- Closes the packing box of a glue valve and keeps the packing in.
- Datum: the body's rear face. The hole behind it has an M12×1 thread to 8 mm deep, an 11 mm core to a flat step at 9.5 mm, and then the box, 9.7 mm at its mouth.
- The packing must be held without being squeezed, and with nothing to adjust.
- A 4.96 mm stem slides through on guides of its own.
- Outside, a piston rod 8 mm across comes within 6.2 mm of the datum.
- Fitted before the cylinder. With the cylinder on, it must still be possible to retighten it from the side, through a 17 mm gap.
- Load: 44 N from glue pressure on the packing.
- 1,500 a year, wiped with white spirit.

For retightening from the side, a hexagon would need a thin open spanner, so the head is round with four radial tommy holes, 2.5 mm across. They are 1.8 mm deep and stop short of the stem's bore.

The gland is 14.2 mm long: 9.5 mm reach the step and 4.7 mm stand outside, which leaves 1.5 mm to the piston rod. It tightens on the step, so its length fixes the packing's room and nobody sets it.

The last 2.5 mm are a plain 10.7 mm nose. It passes the unthreaded core and keeps the thread clear of the tap's run-out. About 5.5 turns engage, ample for 44 N. An undercut lies between thread and head.

The bore is 5.3 mm, clear of the stem. Stainless 303 turns well from bar and resists the cleaning.

The part in OpenSCAD (millimetres):

```openscad
// Gland. The origin is the head's outer end, with z running into the body, whose rear face lies at z = 4.7.

$fn = 96;
eps = 0.01;

EDGE = 0.3;  // broken edge and small lead-in
FINE_EDGE = 0.15;  // the same beside a narrow face that bears or seals
LEAD = 0.5;  // lead-in of small threads and pilots
DRILL_POINT = 118;
POINT_SLOPE = 1 / tan(DRILL_POINT / 2);  // rise of a drill's cone for each mm of radius
M12_FINE = [12, 1, 11];
GLAND_SEAT_Z = 9.5;
STEM_HOLE_D = 5.3;  // clearance in body and gland
GLAND_D = 12;
GLAND_HEAD_L = 4;
GLAND_OUT = 4.7;
TOMMY_COUNT = 4;
TOMMY_D = 2.5;
TOMMY_Z = 1.9;
TOMMY_DEPTH = 1.8;
// diameter, length; the plain nose passes the tap's run-out in the body
GLAND_RELIEF = [10.6, 1.5];
GLAND_NOSE = [10.7, 2.5];
GLAND_L = GLAND_OUT + GLAND_SEAT_Z;
GLAND_THREAD_END = GLAND_L - GLAND_NOSE[1];

// The round solid inside a contour of [diameter, z] points.
module turned(points) {
    rotate_extrude()
        polygon([for (p = points) [p[0] / 2, p[1]]]);
}

// A ring or a groove.
module band(inner, outer, z, width) {
    turned([[inner, z], [outer, z], [outer, z + width], [inner, z + width]]);
}

// A hole that is chamfered at both ends.
module through_hole(d, low, high, size = EDGE) {
    mouth_d = d + 2 * (size + eps);
    turned([
        [0, low - eps],
        [mouth_d, low - eps],
        [d, low + size],
        [d, high - size],
        [mouth_d, high + eps],
        [0, high + eps]
    ]);
}

// A drilled hole with its cone, running along +z.
module drilled_hole(d, depth) {
    turned([
        [0, -eps],
        [d, -eps],
        [d, depth],
        [0, depth + d / 2 * POINT_SLOPE]
    ]);
}

module gland_blank() {
    turned([
        [0, 0],
        [GLAND_D - 2 * LEAD, 0],
        [GLAND_D, LEAD],
        [M12_FINE[0], GLAND_THREAD_END - (M12_FINE[0] - GLAND_NOSE[0]) / 2],
        [GLAND_NOSE[0], GLAND_THREAD_END],
        [GLAND_NOSE[0], GLAND_L - FINE_EDGE],
        [GLAND_NOSE[0] - 2 * FINE_EDGE, GLAND_L],
        [0, GLAND_L]
    ]);
}

module gland() {
    difference() {
        gland_blank();
        band(GLAND_RELIEF[0], 2 * GLAND_D, GLAND_HEAD_L, GLAND_RELIEF[1]);
        through_hole(STEM_HOLE_D, 0, GLAND_L);
        for (i = [0 : TOMMY_COUNT - 1])
            rotate([0, 0, i * 360 / TOMMY_COUNT])
                translate([GLAND_D / 2, 0, TOMMY_Z])
                    rotate([0, -90, 0])
                        drilled_hole(TOMMY_D, TOMMY_DEPTH);
    }
}

gland();
```
